Front end shield of a servo motor: it bolts the motor to a machine and carries the fixed shaft bearing. Datum: mounting face, z rearward, y up.

- Machine: bore for a 95 j6 spigot, 3 high; four M8 bolts on a 115 circle at 45°, with 16 mm washers on the motor's side; corners within a 140 circle
- Shaft seal 32 across, z 1 to 8
- Bearing 47 across, z 13.5 to 25.5, its last 2 mm left free; a circlip and shim turn ahead of it, 35 across from z 12
- Bearing clamp ring at z 23.7, with M5 threads on a 60 circle at 90°, 210° and 330°
- Motor body: face at z 17, bore 91 H6 and 7.5 deep, M4 threads at (±44.5, ±29), 3 mm dowel at (39, −29) standing out 3
- 365 N radial at the bearing, 12 Nm about the axis
- IP65
- 2000 a year

At 2000 a year a die casting in A380 pays, because most of this shape is hollow. The die parts at the back of the plate. A recess in front and a room behind leave a web 3 mm thick, with six ribs 3.5 thick at their foot between the bearing's hub and the rear spigot. The hub is 54 across, so 3.5 mm stands round the bearing. Pockets core the collar as well.

The working faces are turned from 0.6 mm of stock: both spigots, the faces beside them, and the seats of seal and bearing. The rear spigot has an O-ring groove. A 42 mm relief ahead of the bearing clears circlip and shim. The clamp ring's three M5 screws pass from the front recess into the motor, so for IP65 their heads and washers are bedded in sealant.

The M4 screws sit outside the front spigot, under the machine's face, so their seats are sunk 4.3 for heads 4 high. Behind the plate, spot faces 17 across give the M8 washers a flat seat. The dowel's socket is 3.3 wide, since the spigot does the centring.

The part in FreeCAD (millimetres):

```python
"""Flange."""

import math
import FreeCAD as App
import Part
from FreeCAD import Vector

CLEARANCE = {3: 3.4, 4: 4.5, 5: 5.5}
DRILL_POINT = 118
LEAD_IN = 0.5
ROOT_R = 0.4
STOCK = 0.6  # on the castings' machined faces
CAST_R = 1.5
SHALLOW_DRAFT, SHALLOW_CORE_DRAFT, FLANGE_CORE_DRAFT = 1.5, 3, 2.4
FLANGE = 105
PLATE_T, CORNER_D = 8, 140
PLATE_CORNER_R = 2
SPIGOT_D, SPIGOT_H = 95, 3
BOLT_CIRCLE, BOLT_HOLE = 115, 9
RECESS_D, RECESS_Z = 88, 3
SEAL_BOSS_D, SEAL_BOSS_Z = 41, 0.5
COLLAR_END = 17
FLANGE_SCREW_X, FLANGE_SCREW_Y = 44.5, 29
FLANGE_SCREW_BORE, FLANGE_SCREW_SEAT = 8, 4.3
RETAINER_CIRCLE, RETAINER_ANGLE, RETAINER_SCREW_BORE = 60, 90, 9.5
RETAINER_SCREW_SEAT = 14
BOLT_ROOM_D, BOLT_SEAT, COLLAR_CORNER_R = 17, PLATE_T - 0.3, 7  # spot-faced room for an M8 screw and its ISO 7089 washer
FLANGE_WEB_Z, FLANGE_HUB_D, FLANGE_BOSS_D = 6, 54, 13
COLLAR_POCKETS = [((15.5, 45.8), (26.5, 43), 3), ((46, 15), (44, 22.5), 2.5)]  # narrow end, wide end, its radius
COLLAR_POCKET_R, COLLAR_POCKET_Z = 1.7, 5.5
FLANGE_RIBS, FLANGE_RIB_T, FLANGE_RIB_Z = 6, 3.5, 15
SEAL_D = 32
SEAL_W = 7
SEAL_Z = 1
SEAL_STOP_D = 29
FRAME = 100
SIDE_BAND, TOP_BAND = 67, 68
REGISTER_D = 91
REGISTER_L = 6.5
REGISTER_ID = 86
ORING_ROOT_D = 88.7
ORING_GROOVE_W = 2.15
ORING_LAND = 2
DOWEL_D = 3
DOWEL_SOCKET_D = 3.3
DOWEL_SOCKET = 3.5
FRONT_DOWEL = (39, -29)
FLANGE_END = COLLAR_END + REGISTER_L
FRONT_BEARING, FRONT_BEARING_Z = (25, 47, 12, 32), 13.5  # 6005
BEARING_RELIEF_D = 42
BEARING_RELIEF_Z = 9.5


def slope(degrees):
    return math.tan(math.radians(degrees))


def polar(radius, degrees):
    return radius * math.cos(math.radians(degrees)), radius * math.sin(math.radians(degrees))


def ring_of(diameter, count, start=0):
    return [polar(diameter / 2, start + k * 360 / count) for k in range(count)]


def four(x, y, middle_y=0):
    return [(x, middle_y + y), (-x, middle_y + y), (-x, middle_y - y), (x, middle_y - y)]


def all_round(quadrant):
    """A whole outline from its first quadrant."""
    half = quadrant + [(-x, y, *r) for x, y, *r in reversed(quadrant)]
    return half + [(x, -y, *r) for x, y, *r in reversed(half)]


def outline(*corners, up=Vector(0, 1, 0)):
    """A closed wire. A corner's third number rounds it; a negative one chamfers it."""
    points = [Vector(corner[0], 0, 0) + up * corner[1] for corner in corners]
    turns = []
    for k, corner in enumerate(corners):
        point = points[k]
        size = corner[2] if len(corner) == 3 else 0
        before = (points[k - 1] - point).normalize()
        after = (points[(k + 1) % len(points)] - point).normalize()
        if size > 0:
            half = before.getAngle(after) / 2
            reach = size / math.tan(half)
            middle = (before + after).normalize() * (size / math.sin(half) - size)
            turns.append([point + before * reach, point + middle, point + after * reach])
        elif size < 0:
            turns.append([point - before * size, point - after * size])
        else:
            turns.append([point])
    edges = []
    for turn, following in zip(turns, turns[1:] + turns[:1]):
        if len(turn) == 3:
            edges.append(Part.Arc(*turn).toShape())
        elif len(turn) == 2:
            edges.append(Part.makeLine(*turn))
        edges.append(Part.makeLine(turn[-1], following[0]))
    return Part.Wire(edges)


def arc_outline(z, arcs):
    """A closed wire at z through arcs (x, y, radius, start, end), with straight lines between them."""
    runs = [[Vector(x, y, z) + Vector(*polar(r, angle)) for angle in (start, (start + end) / 2, end)]
            for x, y, r, start, end in arcs]
    edges = []
    for run, following in zip(runs, runs[1:] + runs[:1]):
        edges.append(Part.Arc(*run).toShape())
        if run[-1].distanceToPoint(following[0]) > 1e-6:
            edges.append(Part.makeLine(run[-1], following[0]))
    return Part.Wire(edges)


def turned(*corners):
    """A round piece from half of its section, in (radius, z)."""
    face = Part.Face(outline(*corners, up=Vector(0, 0, 1)))
    solid = face.revolve(Vector(0, 0, 0), Vector(0, 0, 1), 360)
    if solid.Volume < 0:
        solid.reverse()
    return solid


def blind_hole(d, depth):
    """A drilled hole down from z = 0."""
    r = d / 2
    return turned((0, 0), (r, 0), (r, -depth), (0, -depth - r / slope(DRILL_POINT / 2)))


def cast_post(d, height, draft=SHALLOW_CORE_DRAFT):
    """A drafted post on z = 0, with a fillet at its root."""
    root = d / 2 + height * slope(draft)
    return turned((0, -1), (root + 1.2, -1), (root + 1.2, 0), (root, 0, 0.8), (d / 2, height), (0, height))


def core_pin(d, depth):
    """A cored hole from z = 0 down, with the draft that its depth needs."""
    tip = d / 2 - depth * slope(10 / math.sqrt(depth))
    return turned((0, 0), (d / 2, 0), (tip, -depth, 0.8), (0, -depth))


def placed(shape, points, z):
    """Copies of a shape at points on the height z."""
    return [shape.translated(Vector(x, y, z)) for x, y in points]


FLANGE_SCREWS = four(FLANGE_SCREW_X, FLANGE_SCREW_Y)
BOLT_HOLES = ring_of(BOLT_CIRCLE, 4, 45)
RETAINER_SCREWS = ring_of(RETAINER_CIRCLE, 3, RETAINER_ANGLE)


def register_spigot(face, way):
    """The spigot that centres an end shield in the housing, from its root to its tip, with the O-ring's groove."""
    r, root = REGISTER_D / 2, ORING_ROOT_D / 2
    near, far = face + way * ORING_LAND, face + way * (ORING_LAND + ORING_GROOVE_W)
    return [(r, face, ROOT_R), (r, near), (root, near), (root, far), (r, far), (r, face + way * REGISTER_L, -LEAD_IN)]


SWING_R = CORNER_D / 2 + 2
FLANGE_FRONT = [(SEAL_BOSS_D / 2 + 1.5, -SPIGOT_H), (SPIGOT_D / 2, -SPIGOT_H, -LEAD_IN), (SPIGOT_D / 2, 0, ROOT_R), (SWING_R, 0)]
FLANGE_SEAL_SEAT = [(SEAL_BOSS_D / 2 + 1.5, SEAL_BOSS_Z), (SEAL_D / 2, SEAL_BOSS_Z, -LEAD_IN), (SEAL_D / 2, SEAL_Z + SEAL_W, ROOT_R), (SEAL_STOP_D / 2, SEAL_Z + SEAL_W)]
FLANGE_BEARING_SEAT = [(FRONT_BEARING[1] / 2, FLANGE_END, -LEAD_IN), (FRONT_BEARING[1] / 2, FRONT_BEARING_Z, ROOT_R), (BEARING_RELIEF_D / 2, FRONT_BEARING_Z),
                       (BEARING_RELIEF_D / 2, BEARING_RELIEF_Z, ROOT_R), (SEAL_STOP_D / 2, BEARING_RELIEF_Z)]


def collar_core(narrow, wide, wide_r, top):
    """The core of a pear-shaped pocket in the collar."""
    way = Vector(*wide) - Vector(*narrow)
    heading = math.degrees(math.atan2(way.y, way.x))
    side = 90 + math.degrees(math.asin((wide_r - COLLAR_POCKET_R) / way.Length))
    wires = []
    for z in (top, COLLAR_POCKET_Z):
        inset = (top - z) * slope(SHALLOW_CORE_DRAFT)
        wires.append(arc_outline(z, [(*wide, wide_r - inset, heading - side, heading + side),
                                     (*narrow, COLLAR_POCKET_R - inset, heading + side, heading + 360 - side)]))
    core = Part.makeLoft(wires, True, True)
    return core.makeFillet(0.6, [e for e in core.Edges if e.CenterOfMass.z < COLLAR_POCKET_Z + 0.01])


def plate_outline(z):
    """The square plate with its turned corners, at z."""
    inset = (PLATE_T - z) * slope(SHALLOW_DRAFT)
    r, centre_r = PLATE_CORNER_R - inset, CORNER_D / 2 - PLATE_CORNER_R
    angle = math.degrees(math.acos((FLANGE / 2 - PLATE_CORNER_R) / centre_r))
    arcs = []
    for turn in (0, 90, 180, 270):
        first, last = turn + angle, turn + 90 - angle
        arcs += [(*polar(centre_r, first), r, turn, first),
                 (0, 0, CORNER_D / 2 - inset, first, last),
                 (*polar(centre_r, last), r, last, turn + 90)]
    return arc_outline(z, arcs)


def collar_outline(z):
    """The cross-shaped collar, at z."""
    inset = (z - PLATE_T) * slope(SHALLOW_DRAFT)
    frame, side, top = FRAME / 2 - inset, SIDE_BAND / 2 - inset, TOP_BAND / 2 - inset
    wire = outline(*all_round([(frame, side, CAST_R - inset), (top, side, COLLAR_CORNER_R + inset), (top, frame, CAST_R - inset)]))
    return wire.translated(Vector(0, 0, z))


def rib_outline(z):
    """A rib along x between the hub and the register, at z."""
    inset = (z - FLANGE_WEB_Z) * slope(SHALLOW_CORE_DRAFT)
    middle = (FLANGE_HUB_D + REGISTER_ID) / 4
    length = (REGISTER_ID - FLANGE_HUB_D) / 2 + 2
    points = [Vector(middle + x, y, z) for x, y in four(length / 2 - inset, FLANGE_RIB_T / 2 - inset)]
    return Part.makePolygon(points + points[:1])


def flange_casting():
    """The die casting, parted at the back of the plate."""
    face, tip, back = -STOCK, -SPIGOT_H - STOCK, FLANGE_END + STOCK
    lean = slope(SHALLOW_CORE_DRAFT)
    room_lean = slope(FLANGE_CORE_DRAFT) * (back - FLANGE_WEB_Z)
    plate = Part.makeLoft([plate_outline(PLATE_T), plate_outline(face)], True, True)
    collar = Part.makeLoft([collar_outline(PLATE_T), collar_outline(COLLAR_END + STOCK)], True, True)
    casting = plate.fuse(collar).removeSplitter()
    shoulder = [f for f in casting.Faces if len(f.Wires) == 2][0]
    root = [w for w in shoulder.Wires if not w.isSame(shoulder.OuterWire)][0]
    casting = casting.makeFillet(0.5, root.Edges)
    # the two spigots
    front, rear, joint = SPIGOT_D / 2 + STOCK, REGISTER_D / 2 + STOCK, COLLAR_END + STOCK
    casting = casting.fuse(turned((0, 0), (0, tip), (front, tip), (front + 0.2, face, 0.8), (front + 1.5, face), (front + 1.5, 0)))
    casting = casting.fuse(turned((0, COLLAR_END), (rear + 1, COLLAR_END), (rear + 1, joint), (rear + 0.2, joint, 0.5), (rear, back), (0, back)))
    casting = casting.removeSplitter()
    # recess round the seal's boss
    casting = casting.cut(turned((0, tip), (RECESS_D / 2, tip), (RECESS_D / 2 - lean * (RECESS_Z - tip), RECESS_Z, 0.8), (SEAL_BOSS_D / 2 + 0.4, RECESS_Z, 1),
                                 (SEAL_BOSS_D / 2, SEAL_BOSS_Z - STOCK), (0, SEAL_BOSS_Z - STOCK)))
    # room round the bearing's hub, with ribs and screw bosses
    casting = casting.cut(turned((FLANGE_HUB_D / 2, back), (FLANGE_HUB_D / 2 + room_lean, FLANGE_WEB_Z, CAST_R),
                                 (REGISTER_ID / 2 - room_lean, FLANGE_WEB_Z, 0.8), (REGISTER_ID / 2, back)))
    rib = Part.makeLoft([rib_outline(FLANGE_WEB_Z), rib_outline(FLANGE_RIB_Z)], True, True)
    ribs = [rib.rotated(Vector(0, 0, 0), Vector(0, 0, 1), RETAINER_ANGLE + k * 360 / FLANGE_RIBS) for k in range(FLANGE_RIBS)]
    casting = casting.multiFuse(ribs).removeSplitter()
    post = cast_post(FLANGE_BOSS_D - 2 * room_lean, back - FLANGE_WEB_Z)
    casting = casting.multiFuse(placed(post, RETAINER_SCREWS, FLANGE_WEB_Z)).removeSplitter()
    # pockets and screw holes that core the collar
    cores = []
    for narrow, wide, wide_r in COLLAR_POCKETS:
        for ends in zip(four(*narrow), four(*wide)):
            cores.append(collar_core(*ends, wide_r, joint + 0.5))
    cores += placed(core_pin(CLEARANCE[4] - 0.2, joint - FLANGE_SCREW_SEAT), FLANGE_SCREWS, joint)
    cores += placed(core_pin(DOWEL_D, joint - PLATE_T + 0.5), four(*FRONT_DOWEL), joint)
    cores += placed(core_pin(CLEARANCE[5] - 0.2, back - RETAINER_SCREW_SEAT - 2), RETAINER_SCREWS, back)
    for core in cores:
        casting = casting.cut(core)
    # cored seats and screw pockets
    seal, bearing, waist = SEAL_D / 2 - STOCK, FRONT_BEARING[1] / 2 - STOCK, SEAL_STOP_D / 2 - STOCK
    casting = casting.cut(turned((0, face), (seal, face), (seal - 0.5, SEAL_Z + SEAL_W - STOCK, 0.5), (waist, SEAL_Z + SEAL_W - STOCK), (waist - 0.2, BEARING_RELIEF_Z + STOCK),
                                 (BEARING_RELIEF_D / 2 - STOCK, BEARING_RELIEF_Z + STOCK, 0.8), (BEARING_RELIEF_D / 2 - 0.2, FRONT_BEARING_Z + STOCK),
                                 (bearing - 0.6, FRONT_BEARING_Z + STOCK, 0.8), (bearing, back), (0, back)))
    mouth, depth = RETAINER_SCREW_BORE / 2 - 0.2, RETAINER_SCREW_SEAT - STOCK - RECESS_Z
    for pocket in placed(Part.makeCone(mouth, mouth - lean * depth, depth), RETAINER_SCREWS, RECESS_Z):
        casting = casting.cut(pocket)
    return casting


flange = flange_casting()
flange = flange.common(turned(*FLANGE_FRONT, (SWING_R, COLLAR_END), *register_spigot(COLLAR_END, 1), *FLANGE_BEARING_SEAT, *reversed(FLANGE_SEAL_SEAT)))
through = FLANGE_END + 2
holes = placed(Part.makeCylinder(BOLT_HOLE / 2, through), BOLT_HOLES, -1)
holes += placed(Part.makeCylinder(BOLT_ROOM_D / 2, COLLAR_END), BOLT_HOLES, BOLT_SEAT)
holes += placed(Part.makeCylinder(CLEARANCE[5] / 2, through), RETAINER_SCREWS, -1)
holes += placed(Part.makeCylinder(RETAINER_SCREW_BORE / 2, RETAINER_SCREW_SEAT + 1), RETAINER_SCREWS, -1)
holes += placed(Part.makeCylinder(CLEARANCE[4] / 2, through), FLANGE_SCREWS, -1)
holes += placed(Part.makeCylinder(FLANGE_SCREW_BORE / 2, FLANGE_SCREW_SEAT + 1), FLANGE_SCREWS, -1)
holes += placed(blind_hole(DOWEL_SOCKET_D, DOWEL_SOCKET), [FRONT_DOWEL], COLLAR_END)
for hole in holes:
    flange = flange.cut(hole)

result = flange.removeSplitter()
Part.show(result)
```
